- Covers two unused threads on the inner side of an exoskeleton's lower leg, so that nothing catches there and no dirt gets in.
- The leg's frame shows there as a flat strip, 36 mm wide.
- Datum: the midpoint between the two threads, on the strip's middle line. The threads are M5, 12 mm deep, 10 mm to each side across the strip.
- Screws on hand: M5 × 16, button head.
- The plate changes places with a bracket when the leg's support is moved, so it comes off now and then.
- It faces the calf of a wearer who can't feel pressure.
- No load but knocks; sweat.
- Two a year, one for each leg.

Nothing but two holes, an outline and a rounded edge is needed, so the plate is cut from 7075 sheet by laser and its holes are drilled in a jig.

It is as wide as the strip, 36 mm, so no edge stands over at the sides. It runs 16 mm to one side of the screws and 24 mm to the other, 40 mm in all. The corners are rounded to 3 mm, because they face the calf. That rounds the outline only: the laser would still leave the edges all round the face toward the calf square and sharp, against a leg that can't feel them. So they have a radius of 1 mm, which is filed on after the laser.

The thickness follows from the screws. At 6 mm, an M5 × 16 screw goes 10 mm into the thread. A 3 mm plate would let it go 13 mm, past the end of a 12 mm thread, and it would jam before it clamped. The holes are 5.5 mm. The plate weighs about 23 g.

The part in CadQuery (millimetres):

```python
"""Shank plate."""

import cadquery as cq

CLEAR = {2: 2.4, 2.5: 2.9, 3: 3.4, 4: 4.5, 5: 5.5, 6: 6.6, 8: 9}
SHIN_Z = -130
BEAM_Y = (2, 38)
POST_SCREWS = [(10, SHIN_Z), (30, SHIN_Z)]
SHANK_PLATE_Z = (-24, 16)
SHANK_PLATE_T = 6
SHANK_PLATE_ROUND = 1  # of the edges round the face toward the calf

SHANK_SERVO_Y = sum(BEAM_Y) / 2

plate = (
    cq.Workplane("XY")
    .center(0, sum(SHANK_PLATE_Z) / 2)
    .rect(BEAM_Y[1] - BEAM_Y[0], SHANK_PLATE_Z[1] - SHANK_PLATE_Z[0])
    .extrude(SHANK_PLATE_T)
    .edges("|Z")
    .fillet(3)
    .faces("<Z")
    .edges()
    .fillet(SHANK_PLATE_ROUND)  # z = 0 faces the calf
    .faces(">Z")
    .workplane(origin=(0, 0, SHANK_PLATE_T))
    .pushPoints([(y - SHANK_SERVO_Y, z - SHIN_Z) for y, z in POST_SCREWS])
    .hole(CLEAR[5])
)

result = plate
```
